Four of these go in each rover, so 40 a year. Each joins a horizontal aluminium sheet to a vertical 2 mm laminate panel along an inside corner of the electronics box, and everything must unscrew for service.

The lower sheet is 366 mm long, and its front end is zero; the upper one starts 8 mm further forward. M4 screws come through the sheet at 53, 138, 248 and 338 mm, on a line 4 mm in from the panel's inner face. M4 screws come through the panel at 10, 35, 80, 113, 166, 216, 306 and 352 mm, on a line 4 mm from the sheet's inner face. Not every corner uses every position, but one part must fit all four corners.

Keep within 12 mm of the panel and 14 mm of the sheet; there are electronics beyond. Some panel screws also carry a 2.6 kg battery on a side tray, over rough ground.

Both screw lines lie 4 mm from the corner, so an 8 mm square bar puts every thread in its middle. I use 6061-T6 bar, sawn to 366 mm, drilled, tapped and anodised with the threads masked. A folded angle would need a nut at each of twelve places.

Every hole goes right through. That gives 8 mm of M4 thread, twice the screw's diameter, which holds well in aluminium under a shaken battery. It also lets the same bar be turned over to serve either side and either sheet, which is why all eight panel positions are drilled in each one.

The two sets of holes cross at right angles, so they must not meet. The closest pair, at 338 and 352 mm, is 14 mm apart and leaves 10 mm of metal between the threads. Round each thread 2 mm of wall remains.

The model, in OpenSCAD:

```openscad
// Rail. Along x, about its own axis. x runs rearward; the front end, the brief's zero, is at x = -178.

$fn = 96;

THROUGH = 400;
RAIL = 8;
RAIL_FROM = -178;
RAIL_TO = 188;
NOSE_SCREW = -168;
STEP_SCREWS = [-143, -98];
TRAY_TOP_SCREWS = [-12, 38];
TRAY_LOW_SCREWS = [-65, 38, 128];
TAIL_SCREW = 174;
RAIL_SIDE_HOLES = concat(NOSE_SCREW, STEP_SCREWS, TRAY_TOP_SCREWS, TRAY_LOW_SCREWS, TAIL_SCREW);
RAIL_TOP_HOLES = [-125, -40, 70, 160];

// Holes along z, at points of the XY plane.
module holes(d, points, depth = THROUGH) {
    for (p = points)
        translate(p)
            cylinder(d = d, h = depth, center = true);
}

difference() {
    translate([(RAIL_FROM + RAIL_TO) / 2, 0, 0])
        cube([RAIL_TO - RAIL_FROM, RAIL, RAIL], center = true);
    rotate([90, 0, 0]) // seen from the rover's left: (x, z)
        holes(4, [for (x = RAIL_SIDE_HOLES) [x, 0, 0]]);
    holes(4, [for (x = RAIL_TOP_HOLES) [x, 0, 0]]);
}
```
